An outer bar of a vacuum lifting frame slides along a square beam on a 60 mm tubular sleeve with a 4 mm wall, and is clamped there by hand. The clamp is a star knob with a 70 mm long M10 screw. It goes through an 11 mm hole in the sleeve and one in the beam, and presses on the beam's far wall, 52 mm below the sleeve's outer face. This part gives the screw its thread on that face. Tightening by hand pulls with about 2.5 kN, and with the beam upright the bar's share of the pane adds 1.6 kN sideways. Outdoors, 400 a year.

Tapped directly, the sleeve's 4 mm wall would give an M10 screw fewer than three turns, and a knob that is used daily would soon strip them. A boss 10 mm high has 8.4 mm of thread between its chamfers, which gives more than five.

It can't be much higher. When the screw is tight, 70 - 52 = 18 mm stands above the sleeve, so 8 mm remains under the knob for tightening.

The outside is 22 mm, which leaves a 6 mm wall round the thread and covers the sleeve's 11 mm hole with 5.5 mm to spare all round, so the weld stays away from the thread. A plain ring is enough: S355 bar, faced, drilled and tapped on a lathe, with small chamfers at both ends. It is welded to the sleeve and zinc plated with it.

The model, in FreeCAD:

```python
"""Sleeve boss."""

import FreeCAD as App
import Part
from FreeCAD import Vector


def ring(bore, outside, length, z=0, edge=0.5):
    base = Vector(0, 0, z)
    body = Part.makeCylinder(outside / 2, length, base)
    body = body.cut(Part.makeCylinder(bore / 2, length, base))
    rims = [e for e in body.Edges if isinstance(e.Curve, Part.Circle)]
    return body.makeChamfer(edge, rims)


CLAMP_BOSS = (22, 10)


def make_clamp_boss():
    return ring(10, *CLAMP_BOSS, edge=0.8)


result = make_clamp_boss()
Part.show(result)
```
